A toy robot's arm hangs on a hub that swings it 12° each way and lets a child set it by hand in steps of 15°; both sides use it, so 200,000 are needed a year. Measured outward from the toy's middle, a drive link with a 5.4 mm eye lies between 13.4 and 17.4 mm, 11.5 mm off the shoulder axis, and pulls with up to 42 N; the torso has 10.25 mm bearings in a rib from 20.5 to 22.1 and in its side wall at about 40, and the hollow shoulder ball has a 10.2 mm bore from 41 to 43 and a 9.2 mm one from 63.9 to 65.5. Torso and ball are each split through the shoulder axis into a front and a rear half, which close round the hub. A leaf spring in the ball presses on the hub between 52.2 and 63.5, a lamp lead, whose plug needs a 5.2 mm hole, must pass through the middle, and the arm may be pulled outward with 90 N.

Lever, shaft, flange and detent follow each other on one axis, so I mould them as one piece in PA6, which is tough and slides well in the ABS bearings. The mould opens across the axis, and a side core at each end forms bore, pin and teeth.

The shaft is 10 mm from lever to flange, and its bore is 5.2 mm at the narrowest. The mould opens across the shaft and needs no draft along it, so the play is 0.25 mm in the torso's bearings and 0.2 in the ball's inner bore. A draft of 0.6° would thin the shaft to about 9.5 mm at the flange and leave 0.7 mm of play in the torso's side wall and in that bore, and the arm would wobble. A 13.5 mm flange inside the ball holds the arm on, and the lever plate bears on the torso's rib from within. At 90 N the shaft's 57 mm² beside the flange see 1.6 MPa.

The link's pin is 5.2 mm, with a pilot hole for a washer-head screw. A pull of 42 N at 2.2 mm from the plate bends it with 42 × 2.2/13.6 = 7 MPa.

Twenty-four rounded teeth give the 15° steps. A lug on the flange, 10.4 mm in radius, lets the ball have end stops. A 9 mm stub beyond the teeth gives the ball its second bearing.

The part in FreeCAD (millimetres):

```python
"""Shoulder hub. Lever, shaft, flange and detent teeth in one piece, drawn along x."""

import FreeCAD as App
import Part
from FreeCAD import Vector
from math import acos, asin, atan2, cos, degrees, dist, radians, sin, tan

HIP_Z = 109
CRANK_Z = HIP_Z + 25
SHOULDER_Z = 176
CRANK_ANGLE = 60
DRAFT = 0.6
SCREW_PILOT = 1.9
LEAD = 0.3  # chamfer at the mouth of a pin's hole


def rcos(angle):
    return cos(radians(angle))


def rsin(angle):
    return sin(radians(angle))


def polar(r, angle, about=(0, 0)):
    return about[0] + r * rcos(angle), about[1] + r * rsin(angle)


def inset_points(points, inset):
    """A counterclockwise outline moved inwards; its rounded corners are convex."""
    corners = [Vector(u, v, 0) for u, v, r in points]
    ways = [(q - p).normalize() for p, q in zip(corners, corners[1:] + corners[:1])]
    moved = []
    for k, (u, v, r) in enumerate(points):
        a, b = ways[k - 1], ways[k]
        shift = Vector(-a.y - b.y, a.x + b.x, 0) * (inset / (1 + a.dot(b)))
        moved.append((u + shift.x, v + shift.y, r - inset if r else 0))
    return moved


def contour(points, level, inset=0):
    """The wire of an outline of corners (y, z, radius), at x = level."""
    points = inset_points(points, inset)
    corners, stops = [Vector(level, u, v) for u, v, r in points], []
    for k, c in enumerate(corners):
        r = points[k][2]
        if not r:
            stops.append([c])
            continue
        a = (corners[k - 1] - c).normalize()
        b = (corners[(k + 1) % len(corners)] - c).normalize()
        half = a.getAngle(b) / 2
        stops.append([c + a * (r / tan(half)), c + (a + b).normalize() * (r / sin(half) - r), c + b * (r / tan(half))])
    edges = []
    for here, there in zip(stops, stops[1:] + stops[:1]):
        if len(here) == 3:
            edges.append(Part.Arc(*here).toShape())
        edges.append(Part.LineSegment(here[-1], there[0]).toShape())
    return Part.Wire(edges)


def pad(points, start, end):
    """An outline extruded from start to end."""
    return Part.Face(contour(points, start)).extrude(Vector(end - start, 0, 0))


def lathe(at, profile):
    """A profile of (radius, x), revolved about the line along x through at."""
    points = [(0, profile[0][1]), *profile, (0, profile[-1][1])]
    corners = [Vector(x, *polar(r, 37, at)) for r, x in points]
    face = Part.Face(Part.makePolygon(corners + corners[:1]))
    return face.revolve(Vector(0, *at), Vector(1, 0, 0), 360)


def post(at, d, start, end, draft=DRAFT):
    return lathe(at, [(d / 2, start), (d / 2 - abs(end - start) * tan(radians(draft)), end)])


def peg(at, d, start, end, lead=0.3):
    """A pin with a lead-in chamfer at its end."""
    r = d / 2
    return lathe(at, [(r, start), (r, end - lead * (1 if end > start else -1)), (r - lead, end)])


HUB_D = 10
FLANGE_D = 13.5  # it holds the shoulder ball on
FLANGE_X = (43.5, 47)
STAR_X = (52.2, 63.5)  # the detent's teeth
STAR_R = (5.35, 6.1, 0.4)  # root, apex, radius of the crest
STAR_TEETH = 24  # both ends of the range are notches
STUB_D = 9
ARM_LUG = (10.4, 30)  # stop lug: radius, half its angle
LEAD_BORE = 5.2  # right through the hub; it passes the lamp lead's plug
CRANK = (0, CRANK_Z)
ARM_THROW = 2.4
ARM_PHASE = -75
CRANK_PIN_D = 5.2
ARM_LINK_X = (13.4, 17.4)
ARM_LINK_L = 43.5  # the hub's lever lies level at mid-stroke
ARM_LEVER = 11.5
HUB_PLATE_X = (17.6, 20.1)
HUB_PLATE_R = (6.4, 4)  # in the middle, at both ends
HUB_WAIST_X = 42  # its bore is narrowest here


def arm_linkage(phase):
    """For the left side: the lever's angle."""
    low = polar(ARM_THROW, phase + ARM_PHASE, CRANK)
    span = dist(low, (0, SHOULDER_Z))
    return degrees(atan2(low[1] - SHOULDER_Z, low[0]) - acos((ARM_LEVER ** 2 + span ** 2 - ARM_LINK_L ** 2) / (2 * ARM_LEVER * span))) % 360


LEVER_ANGLE = round(arm_linkage(CRANK_ANGLE))  # of the hub's lever, when its stop lug is upright


def roofed(x0, x1):
    """A slab across the hub, with draft to the front and to the rear."""
    slope = 17 * tan(radians(DRAFT))
    outline = [(x0 + slope, -17), (x1 - slope, -17), (x1, 0), (x1 - slope, 17), (x0 + slope, 17), (x0, 0)]
    corners = [Vector(x, y, -12) for x, y in outline]
    return Part.Face(Part.makePolygon(corners + corners[:1])).extrude(Vector(0, 0, 24))


(middle, ends), (root, apex, crest), (reach, half) = HUB_PLATE_R, STAR_R, ARM_LUG
slant = asin((middle - ends) / ARM_LEVER)
lever = [(*polar(r, LEVER_ANGLE + 90 * k), corner) for k, (r, corner) in enumerate(2 * [(middle / sin(slant), ends), (middle / cos(slant), middle)])]
star = [(*polar(r, 90 + 360 * (k + turn) / STAR_TEETH), corner) for k in range(STAR_TEETH) for r, turn, corner in ((root, 0, 0), (apex, 0.5, crest))]
wedge = [(0, 0, 0), (*polar(2 * reach, 90 - half), 0), (*polar(2 * reach, 90 + half), 0)]
lug = pad(wedge, FLANGE_X[0] - 1, FLANGE_X[1]).common(post((0, 0), 2 * reach, FLANGE_X[0] - 1, FLANGE_X[1], 0))
pin, pin_end, end = polar(ARM_LEVER, LEVER_ANGLE), ARM_LINK_X[0] - 0.2, STAR_X[1] + 2.8

plate = pad(lever, HUB_PLATE_X[0], HUB_PLATE_X[1] + 1).common(roofed(HUB_PLATE_X[0] - 1, HUB_PLATE_X[1]))
shaft = post((0, 0), HUB_D, HUB_PLATE_X[0], FLANGE_X[1], 0)
flange = post((0, 0), FLANGE_D, FLANGE_X[0] - 1, FLANGE_X[1], 0).fuse(lug).removeSplitter()
flange = flange.common(roofed(FLANGE_X[0], FLANGE_X[1] + 1))
collar = post((0, 0), 2 * apex + 0.2, FLANGE_X[1], STAR_X[0] - 0.5)
star_start = STAR_X[0] - 0.5
star_inset = -0.04 + (STAR_X[1] - star_start) * tan(radians(DRAFT))
teeth = Part.makeLoft([contour(star, star_start, -0.04), contour(star, STAR_X[1], star_inset)], True, True)
stub = peg((0, 0), STUB_D, STAR_X[1], end)
crank_pin = peg(pin, CRANK_PIN_D, HUB_PLATE_X[0] + 0.5, pin_end)

hub = plate
for piece in (shaft, flange, collar, teeth, stub, crank_pin):
    hub = hub.fuse(piece).removeSplitter()
for mouth in (HUB_PLATE_X[0], end):
    way = 1 if HUB_WAIST_X > mouth else -1
    r = (LEAD_BORE + 0.4) / 2
    hub = hub.cut(post((0, 0), LEAD_BORE, HUB_WAIST_X, mouth, -DRAFT))
    hub = hub.cut(lathe((0, 0), [(r + LEAD, mouth), (r, mouth + way * LEAD)]))
hub = hub.cut(post(pin, SCREW_PILOT, pin_end - 1, pin_end + 5.6))

result = hub.removeSplitter()
Part.show(result)
```
